Please design the fixed inner race of a small crossed-roller slide. Origin: mid-length, centred, level with the rollers; x along the travel, z up to the body.

The body's seat is at z 4.0, between ridges at y −5.5 and 5.53. M3 screws come down at x −15 and 0, and a 2 mm pin reaches 3 mm in at x 16.5. M3 bolt heads, 5.5 mm across, must pass upward at x −9.5 and 10.5.

Roller rows lie at y ±6: rollers 2 x 1.8 mm, alternately crossed, in cages 32.4 mm long that move 7.5 mm either way. The outer races' faces are at y ±6.5, and the table's floor passes at z −3. Each end carries a cage stopper on two M2 screws, 2.4 mm thick with heads; nothing may pass x −27.5.

Rollers are preloaded to 14 N and peak near 50 N. 1,500 a year.

A 50 N load on a 2 mm roller means about 1,400 MPa at the contact, so the race must be hard. O1 tool steel is milled soft, hardened to 60 HRC, and ground on its outside and flanks.

Each cage needs 32.4 + 15 = 47.4 mm of groove. A length of 49 mm leaves 0.8 mm at either end, and the front stopper's heads end at x −26.9. The rail is 11 mm wide, which leaves 1 mm to the outer races for the cage. It is 6.5 mm high and clears the moving floor by 0.5 mm.

The grooves are 90° Vs, so rollers of either tilt lie flat on a flank. A 0.5 mm slot at the root gives the grinding wheel room to run out. Cones at the groove ends lead the rollers in.

The two openings are 5.8 mm across and keep 1.5 mm of steel to the root slots. The pin's hole is 2.2 mm, because the pin only places the rail lengthwise.

The model, in CadQuery:

```python
"""Centre rail."""

import math
import cadquery as cq

PITCH = {2: 0.4, 2.5: 0.45, 3: 0.5, 4: 0.7, 5: 0.8}
MOUTH = 0.2                                 # chamfer at the mouth of a hole
LEAD_IN = 0.3                               # chamfer where pieces go into one another
DRILL_POINT = 140
RAIL_PIN_HOLE = 2.2                         # drilled; the pin only places the rail lengthwise
PIN_DEPTH = 3.3
HEIGHT = 24
BODY_T = 13.5
SEAT_DEPTH = 0.5
BASE_PITCH = 20
BASE_FIRST = 11.5
BASE_XS = [BASE_FIRST + k * BASE_PITCH for k in range(3)]
RAIL_SCREW_XS = (6, 21)
RAIL_PIN_X = 37.5
ROLLER_D = 2
ROLL_Y, ROLL_Z, ROLL_GAP = 6, 7, 1
RACE_GAP = ROLLER_D - 0.001                             # between opposite flanks, once set screws behind an outer race press each roller with 14 N
RACE_MOUTH, RACE_RAMP = 3, 30                           # a cone at each end of a groove leads the rollers in
ROOT_W, ROOT_DEPTH = 0.5, 1.6                           # grinding relief; depth from the rollers' centres
RAIL_L, RAIL_X, RAIL_LOW = 49, 21, 4.5                  # its front end, with stopper and screw heads, stays inside the brief's limit
RAIL_W = 2 * ROLL_Y - ROLL_GAP
RAIL_HIGH = HEIGHT - BODY_T + SEAT_DEPTH
RAIL_Z = (RAIL_LOW + RAIL_HIGH) / 2
RAIL_OPENING, RAIL_END_Y, RAIL_EDGE = 5.8, 2.25, 0.2    # the openings pass M3 bolt heads
END_THREAD, END_DRILLED = 4.2, 5


def drilled(steps):
    """A hole from z = 0 downward, from (diameter, depth) corners."""
    outline = [(0, 0), *[(d / 2, -depth) for d, depth in steps]]
    return cq.Workplane("XZ").polyline(outline).close().revolve(360, (0, 0, 0), (0, 1, 0))


def point(d):
    return d / 2 / math.tan(math.radians(DRILL_POINT / 2))


def core(size):
    return round(size - PITCH[size], 2)


def blind_hole(d, depth, pilot, pilot_depth, mouth=MOUTH):
    return drilled([(d + 2 * mouth, 0), (d, mouth), (d, depth), (pilot, depth), (pilot, pilot_depth), (0, pilot_depth + point(pilot))])


def tapped(size, depth, pilot_depth):
    return blind_hole(size, depth, core(size), pilot_depth)


def pin_hole(d, depth=PIN_DEPTH):
    return drilled([(d + 2 * LEAD_IN, 0), (d, LEAD_IN), (d, depth), (0, depth + point(d))])


def through(d, length, mouth=MOUTH):
    return drilled([(d + 2 * mouth, 0), (d, mouth), (d, length), (0, length)])


def at_each(places, hole):
    """The hole at each point of a workplane."""
    return places.eachpoint(lambda loc: hole.val().moved(loc), True)


def end_face(s, z):
    """Workplane on an end of the rail, looking outward, with x along the rail's width."""
    return cq.Workplane(cq.Plane(origin=(s * RAIL_L / 2, 0, z), xDir=(0, 1, 0), normal=(s, 0, 0)))


def ramp(wide, narrow, angle):
    """Length of a cone between two diameters."""
    return (wide - narrow) / 2 / math.tan(math.radians(angle))


def race(centre_y, way):
    """V-groove with its root relief; way points from the rollers into the steel."""
    vee = (
        cq.Workplane("YZ", origin=(-RAIL_L / 2, centre_y, 0))
        .polygon(4, RACE_GAP * math.sqrt(2))
        .extrude(RAIL_L)
    )
    root = (
        cq.Workplane("YZ", origin=(-RAIL_L / 2, centre_y + way * ROOT_DEPTH / 2, 0))
        .rect(ROOT_DEPTH, ROOT_W)
        .extrude(RAIL_L)
    )
    return vee.union(root)


def race_mouth():
    return drilled([(RACE_MOUTH, 0), (0, ramp(RACE_MOUTH, 0, RACE_RAMP))])


top, height = RAIL_HIGH - ROLL_Z, RAIL_HIGH - RAIL_LOW
rail = (
    cq.Workplane(origin=(0, 0, RAIL_Z - ROLL_Z))
    .box(RAIL_L, RAIL_W, height)
    .edges("#Z")
    .chamfer(RAIL_EDGE)
)
for s in (-1, 1):
    rail = rail.cut(race(s * ROLL_Y, -s))
    screws = end_face(s, RAIL_Z - ROLL_Z).pushPoints([(-RAIL_END_Y, 0), (RAIL_END_Y, 0)])
    rail = rail.cut(at_each(screws, tapped(2, END_THREAD, END_DRILLED)))
    mouths = end_face(s, 0).pushPoints([(-ROLL_Y, 0), (ROLL_Y, 0)])
    rail = rail.cut(at_each(mouths, race_mouth()))
for d, xs in ((3, RAIL_SCREW_XS), (RAIL_OPENING, BASE_XS[:2])):
    places = cq.Workplane(origin=(0, 0, top)).pushPoints([(x - RAIL_X, 0) for x in xs])
    rail = rail.cut(at_each(places, through(d, height)))
rail = rail.cut(pin_hole(RAIL_PIN_HOLE).translate((RAIL_PIN_X - RAIL_X, 0, top)))

result = rail
```
